- A coloured band round a robot's head that marks the seam between face and rear shell. It sits on the rear shell.
- Datum: the head's tilt axis; y backward, z up, mm.
- Head surface as z: half width, front y, back y. −27, the flat underside: 84, 14, 90. −14: 101, −4, 108. 12: 109, −16, 122. 34: 109, −44, 124. 50: 107, −68, 122. 68: 104, −76, 116. 81: 98, −75, 107. 88: 84, −62, 93. Sections are full ellipses, widest near y = 46.
- Seam, seen from the side (y, z): level at 69 from the front to y = −30, then (10, 62), (33, 42), and straight down.
- The neck moves within 52 mm of the middle, under the head.
- Load: handling only. Indoors, 25 a year.

The band follows a surface that curves both ways, from the brow over the temples and down the sides. A bent strip would buckle there, so I sinter it in PA12 to the head's exact shape and paint it blue before it is bonded on. As a separate piece it needs no masking on the shell.

Its front edge runs along the seam. It is 13 mm wide and stands 3.5 mm proud, enough to be seen as a band and to stay stiff while it is handled. The inside is the head's surface made a thousandth larger, about 0.1 mm at the sides, for the adhesive.

At both lower ends the band turns under the head and stops 72 mm from the middle. These hooks, about 12 mm long, keep it from sliding up while the adhesive cures, and stay 20 mm clear of the neck.

CAD program (CadQuery, mm):

```python
"""Head rim."""

import math
import cadquery as cq

FAR = 600

HEAD_ROWS = [(-27, 84, 14, 90, (2.6, 3), 46), (-14, 101, -4, 108, (2.6, 3), 46), (12, 109, -16, 122, (2.6, 2.4), 46), (34, 109, -44, 124, (2.6, 2), 46),
             (50, 107, -68, 122, (2.6, 1.95), 46), (68, 104, -76, 116, (2.5, 2.2), 46), (81, 98, -75, 107, (2.4, 2.3), 44), (88, 84, -62, 93, (2.3, 2.2), 38),
             (93, 58, -36, 70, (2.2, 2.1), 28), (95, 30, -8, 48, (2, 2), 22)]
HEAD_SPLIT = [(-130, 69), (-30, 69), (10, 62), (33, 42), (33, -60)]  # (y, z) of the seam between face and back, and of the rim's front edge
RIM_EDGE, RIM_THICK, RIM_GLUE, RIM_END_X = [(-130, 82), (-29, 82), (16, 74), (46, 48), (46, -60)], 3.5, 1.001, 72  # the rim's inside is the head, a thousandth larger for the glue


def section(z, half, front, back, above, below, mid):
    """The level outline at z: half wide to each side at y = mid, front to back in y, with a fullness behind and before mid."""
    edges = []
    for high, power in ((back - mid, above), (front - mid, below)):
        turns = [k * math.pi / 400 for k in range(401)]
        rise = [abs(math.sin(t)) ** (2 / power) if 0 < k < 400 else 0 for k, t in enumerate(turns)]
        fine = [cq.Vector(half * math.copysign(abs(math.cos(t)) ** (2 / power), math.cos(t)), mid + high * r, z) for t, r in zip(turns, rise)]
        run = [0]
        for a, b in zip(fine, fine[1:]):
            run.append(run[-1] + (b - a).Length)
        points = [fine[0]]
        for k in range(1, 12):
            s = run[-1] * k / 12
            i = sum(r <= s for r in run) - 1
            points.append(fine[i] + (fine[i + 1] - fine[i]) * ((s - run[i]) / (run[i + 1] - run[i])))
        points.append(fine[-1])
        ways = [cq.Vector(0, math.copysign(run[-1] / 12, way * high), 0) for way in (1, -1)]
        edges.append(cq.Edge.makeSpline(points, tangents=ways, parameters=list(range(13)), scale=False))
    return cq.Wire.assembleEdges(edges)


def even(rows, pitch):
    """Rows at even steps, on curves that pass through the given ones and never overshoot them."""
    steps = [math.hypot(b[0] - a[0], max(abs(v - u) for u, v in zip(a[1:4], b[1:4]))) for a, b in zip(rows, rows[1:])]
    rates = [[(v - u) / h for u, v in zip(a, b)] for a, b, h in zip(rows, rows[1:], steps)]
    slopes = [rates[0], *([2 * p * q / (p + q) if p * q > 0 else 0 for p, q in zip(a, b)] for a, b in zip(rates, rates[1:])), rates[-1]]
    out, count = [], min(max(round(sum(steps) / pitch), 7), 40)
    for i in range(count):
        s, k = i * sum(steps) / (count - 1), 0
        while k < len(steps) - 1 and s > steps[k]:
            s, k = s - steps[k], k + 1
        t, h = s / steps[k], steps[k]
        out.append([(1 + 2 * t) * (1 - t) ** 2 * a + t * (1 - t) ** 2 * h * p + t * t * (3 - 2 * t) * b + t * t * (t - 1) * h * q
                    for a, b, p, q in zip(rows[k], rows[k + 1], slopes[k], slopes[k + 1])])
    return out


def skull(thick=0.0):
    """The head as a smooth upright solid, larger by thick all round."""
    rows = [[z, half, front, back, *n, mid] for z, half, front, back, n, mid in HEAD_ROWS]
    if thick:
        near = [(rows[max(k - 1, 0)], rows[min(k + 1, len(rows) - 1)]) for k in range(len(rows))]
        rows = [[r[0], *(r[i] + way * thick * math.hypot(1, (b[i] - a[i]) / (b[0] - a[0])) for i, way in ((1, 1), (2, -1), (3, 1))), *r[4:]]
                for r, (a, b) in zip(rows, near)]
        rows[0][0] -= thick
        rows[-1][0] += thick
    return cq.Solid.makeLoft([section(*r) for r in even(rows, 12)])


def one(work):
    """The largest solid of what a cut has left."""
    return cq.Workplane(obj=max(work.solids().vals(), key=lambda s: s.Volume()))


strip = (
    cq.Workplane("YZ")
    .polyline(HEAD_SPLIT + RIM_EDGE[::-1])
    .close()
    .extrude(FAR, both=True)
    .cut(cq.Workplane("XY").box(2 * RIM_END_X, 2 * FAR, 100).translate((0, 0, -50)))
)

about = cq.Vector(0, 40, 20)
inside = skull().translate(about * -1).scale(RIM_GLUE).translate(about)

rim = one(cq.Workplane(obj=skull(RIM_THICK)).intersect(strip))
rim = one(rim.cut(cq.Workplane(obj=inside)))

result = rim
```
